To keep rotor tips off a wall at the drone's side, each arm's end gets a guard that a user pushes on from below and pulls off by hand. From the rotor axis and the motor's mounting face, the blades sweep a radius of 60.6 mm between 8 and 13.5 mm up; the arm's round end is 20.6 mm across and 10.5 mm deep, with a nose 13 mm out and 10.4 mm wide, and has lugs standing 0.55 mm proud with their upper edges about 9.4 mm down, one 4 mm wide on the nose and two 3 mm wide at 115 degrees to either side of the outward line. Inward of its round end the arm runs on toward the body, reaching up to 7.3 mm to either side of its middle line. On two of the four arms a leg of 7.8 x 6.4 mm hangs down, centred 6.3 mm out. The aircraft's whole weight of 1.4 N may rest on the guard's outer end, up or down. Yearly need: 800,000.

PP suits a clip that is sprung on and off and a rail that takes knocks. One moulding fits all four arms, since its floor is open round the leg.

Two rails of about 2 x 3.6 mm run out under the blades, rise beyond the tips and join in an arch. At blade height the arch stands about 10.5 mm clear of them.

A 1.35 mm wall wraps the arm's end with 0.15 mm of play, and hooks over the three lugs. A load down on the arch hangs on the nose's hook and bears on two heels 19 mm behind it: 1.4 N x 63 / 19 = 4.6 N on the heels and 6 N on the hook. A load upward bears at the nose and hangs on the side hooks.

This load also sets the rails' height of 3.6 mm. At their roots, 68 mm from the arch, two sections of 2.3 x 3.6 mm take 1.4 N x 68 mm = 95 N mm at 10 MPa, and at PP's modulus of some 1,400 MPa the arch gives 6 mm. Near the blade tips, where the rails lie some 12 mm under the blades, a load upward lifts them by some 4 mm. Rails only 2.4 mm high would take 22 MPa and give 20 mm at the arch, and would rise by some 14 mm near the tips, into the blades' path.

The hooks are formed by mould pins that rise through windows under them, so no slides are needed. The windows widen downward by 4 degrees, so that steel shuts on steel without flash. A small tab gives the thumb a hold.

CAD program (FreeCAD, mm):

```python
"""Guard. A load down on its arch hangs on the toe's hook and bears on the heels, 19 mm behind it; a load upward bears at the toe and hangs on the side hooks.
It is pushed on over three ramps; to take it off, the side hooks are sprung off their lugs first."""

import math
import FreeCAD as App
import Part
from FreeCAD import Vector

SLOPE, RIB_SLOPE, SHUT_SLOPE = (math.tan(math.radians(a)) for a in (1, 0.6, 4))  # draft of walls; of ribs, bosses and bores; of notches, where steel shuts on steel
SEAT_R = 10.3
SEAT_H = 10.5
TOE = [(3, -8.6, 0.5), (13, -5.2, 2), (13, 5.2, 2), (3, 8.6, 0.5)]  # bulge at the arm's tip, from the rotor axis
GUARD_PLAY, GUARD_WALL, GUARD_Z0, GUARD_Z1, GUARD_LIP_Z, GUARD_OPEN = 0.15, 1.35, -11.8, -7.6, -4.4, -7
RAIL_PLAN = [(-3, -12.4, 0), (58, -10.3, 60), (80, -7.9, 0), (80, 7.9, 0), (58, 10.3, 60), (-3, 12.4, 0)]
RAIL_SWEEP = [(-4, -10.6), (15, -10.6), (34, -10.2), (50, -8.7), (62, -5.6), (69, -0.4), (72.6, 6.6), (74.6, 13)]
LOOP = [(13, -14, 0), (8, 1.5, 8), (6.7, 12.2, 6.2)]  # the rails' ends join in an arch
RAIL_W, RAIL_H = 1.9, 3.6  # at 2.4 high, a load up on the arch would lift the rails into the blades
CATCH_AT = 115
CATCH_W = 3
CATCH = 0.55
CATCH_Z = -9.4
TOE_X = TOE[1][0]
TOE_CATCH_W = 4
GUARD_FLOOR = [(11.4, 3, 0), (10.6, 4.2, 0), (3, 7.6, 0), (-1.4, 7.6, 0), (-3.8, 5.2, 0), (-12, 5.2, 0)]  # edge of the floor; its heels bear under the seat


def both(half):
    """A whole outline from its right half."""
    return half + [(-x, y, r) for x, y, r in reversed(half) if x]


def rect(x0, x1, y0, y1, r=0):
    (x0, x1), (y0, y1) = sorted((x0, x1)), sorted((y0, y1))
    return [(x0, y0, r), (x1, y0, r), (x1, y1, r), (x0, y1, r)]


def bends(corners):
    """Each corner of a closed outline with the ways into and out of it, and the angle through which it turns."""
    points = [Vector(x, y, 0) for x, y, _ in corners]
    for before, p, after, corner in zip(points[-1:] + points[:-1], points, points[1:] + points[:1], corners):
        u, v = (p - before).normalize(), (after - p).normalize()
        yield p, u, v, math.atan2(u.cross(v).z, u.dot(v)), corner[2]


def inside(corners, by):
    """The anticlockwise outline (x, y, corner radius) moved inward."""
    out = []
    for p, u, v, turn, r in bends(corners):
        q = p + Vector(0, 0, 1).cross(u + v).normalize() * (by / math.cos(turn / 2))
        out.append((q.x, q.y, r and max(r - by * math.copysign(1, turn), 0.15)))
    return out


def ring(corners, z=0):
    """The outline as a wire of lines and arcs at height z."""
    arcs, up = [], Vector(0, 0, z)
    for p, u, v, turn, r in bends(corners):
        reach = r * abs(math.tan(turn / 2))
        crest = p + (v - u).normalize() * (r / math.cos(turn / 2) - r) if r else p
        arcs.append((p - u * reach + up, crest + up, p + v * reach + up, r))
    edges = []
    for (start, crest, end, r), following in zip(arcs, arcs[1:] + arcs[:1]):
        edges += [Part.Arc(start, crest, end).toShape()] if r else []
        edges.append(Part.LineSegment(end, following[0]).toShape())
    return Part.Wire(edges)


def stack(corners, *levels):
    """A body through the outline at levels (z, inset)."""
    return Part.makeLoft([ring(inside(corners, by), z) for z, by in sorted(levels)], True, True)


def drafted(corners, z0, z1, by=0, slope=SLOPE):
    """The outline at z0, narrowing toward z1."""
    return stack(corners, (z0, by), (z1, by + abs(z1 - z0) * slope))


def prism(corners, z0, z1):
    return Part.Face(ring(corners, z0)).extrude(Vector(0, 0, z1 - z0))


def front_view(corners, x0, x1):
    """An outline (y, z) drawn along x."""
    return prism(corners, x0, x1).rotated(Vector(0, 0, 0), Vector(1, 1, 1), 120)


def end_view(points, y0, y1):
    """A profile (x, z) drawn along y."""
    outline = Part.makePolygon([Vector(x, y0, z) for x, z in points + points[:1]])
    return Part.Face(outline).extrude(Vector(0, y1 - y0, 0))


def peg(x, y, z0, z1, d, slope=SLOPE):
    """A round boss or pin of diameter d at z0, narrowing toward z1."""
    height = abs(z1 - z0)
    return Part.makeCone(d / 2, d / 2 - height * slope, height, Vector(x, y, z0), Vector(0, 0, z1 - z0))


def seat_plan(by, z0, z1):
    """Seat and toe, grown by a margin, about the rotor axis."""
    slope = SLOPE if z1 > z0 else RIB_SLOPE
    return [peg(0, 0, z0, z1, 2 * (SEAT_R + by), slope), drafted(TOE, z0, z1, -by, slope)]


def rail_side(offset):
    """All that lies under the rails' centre line moved up by offset."""
    curve = Part.BSplineCurve()
    curve.interpolate([Vector(x, -40, z) for x, z in RAIL_SWEEP])
    centre = curve.toShape()
    points = []
    for k in range(25):
        u = curve.parameterAtDistance(centre.Length * k / 24, curve.FirstParameter)
        points.append(centre.valueAt(u) + centre.tangentAt(u).cross(Vector(0, 1, 0)) * offset)
    first, last = points[0], points[-1]
    corners = [last, Vector(140, -40, last.z), Vector(140, -40, -70), Vector(-60, -40, -70), Vector(-60, -40, first.z), first]
    side = Part.BSplineCurve()
    side.interpolate(points)
    edges = [side.toShape()] + [Part.LineSegment(a, b).toShape() for a, b in zip(corners, corners[1:])]
    return Part.Face(Part.Wire(edges)).extrude(Vector(0, 80, 0))


def at_catches(shape):
    """The shape turned to each of the side hooks."""
    return [shape.rotated(Vector(0, 0, 0), Vector(0, 0, 1), a) for a in (CATCH_AT, -CATCH_AT)]


def hook_windows():
    """They leave a hook over each of the seat's lugs, and widen downward, so that the mould's pins shut without flash."""
    def window(inner, face, width):
        outer, half, depth = face + CATCH + 0.1, width / 2 + 0.2, CATCH_Z - GUARD_Z0 + 1
        lean = depth * SHUT_SLOPE
        return Part.makeLoft([ring(rect(inner - lean, outer + depth * RIB_SLOPE, -half - lean, half + lean), GUARD_Z0 - 1), ring(rect(inner, outer, -half, half), CATCH_Z)], True, True)

    side, toe = window(SEAT_R - 0.6, SEAT_R, CATCH_W), window(GUARD_FLOOR[0][0] - 0.4, TOE_X, TOE_CATCH_W)
    return [toe] + at_catches(side)


floor, top = -SEAT_H - 0.05, RAIL_SWEEP[-1][1] + 3

rails = drafted(RAIL_PLAN, GUARD_Z0 - 1, top, slope=RIB_SLOPE)
arch = both(LOOP)
rails = rails.common(front_view(arch, 60, 90).fuse(prism(rect(-10, 61, -20, 20), -20, 20)).removeSplitter())
opening = [(x + (9 if x > 70 else -9 if x < 0 else 0), y, r) for x, y, r in inside(RAIL_PLAN, RAIL_W + 0.25)]
hollow = front_view(inside(arch, RAIL_W + 0.1), 60, 95).fuse(prism(rect(-20, 61, -20, 20), -20, 20)).removeSplitter()
rails = rails.cut(stack(opening, (GUARD_Z0 - 2, 0), (top + 1, -0.27)).common(hollow))
rails = rails.common(rail_side(RAIL_H / 2))
rails = rails.cut(rail_side(-RAIL_H / 2)).removeSplitter()

seat, toe = seat_plan(GUARD_PLAY + GUARD_WALL + 0.1, GUARD_Z0, GUARD_LIP_Z)
guard = seat.fuse(toe).removeSplitter()
guard = guard.common(end_view([(GUARD_OPEN, GUARD_Z0), (20, GUARD_Z0), (20, GUARD_LIP_Z), (12.2, GUARD_LIP_Z), (9, GUARD_Z1), (GUARD_OPEN + 0.2, GUARD_Z1)], -20, 20))
guard = guard.fuse(rails).removeSplitter()
guard = guard.fuse(drafted(rect(13.5, 18.5, -4.2, 4.2, 0.6), GUARD_Z1 - 0.4, GUARD_Z1 + 0.8, slope=SHUT_SLOPE)).removeSplitter()  # thumb tab
guard = guard.cut(seat_plan(GUARD_PLAY + 0.1, GUARD_LIP_Z + 4, floor)).removeSplitter()
guard = guard.cut(prism(GUARD_FLOOR + [(x, -y, r) for x, y, r in reversed(GUARD_FLOOR)], GUARD_Z0 - 1, floor + 1))
guard = guard.cut(hook_windows())
nose, half = SEAT_R + GUARD_PLAY + 0.03, CATCH_W / 2 + 0.1  # each side hook has a straight nose under its lead-in
lead_in = end_view([(SEAT_R - 0.3, CATCH_Z - 0.1), (nose, CATCH_Z - 0.1), (nose + 0.02, GUARD_Z1 - 1), (SEAT_R + CATCH + 0.15, GUARD_Z1 + 0.05), (SEAT_R - 0.3, GUARD_Z1 + 0.05)], -half, half)
guard = guard.cut(at_catches(lead_in))
x, lip = TOE_X + CATCH + 0.05, GUARD_LIP_Z + 0.05
guard = guard.cut(end_view([(TOE_X, CATCH_Z + 0.1), (x, CATCH_Z + 1.6), (x + 0.05, lip), (TOE_X, lip)], -TOE_CATCH_W / 2 - 0.2, TOE_CATCH_W / 2 + 0.2))

result = guard.removeSplitter()
Part.show(result)
```
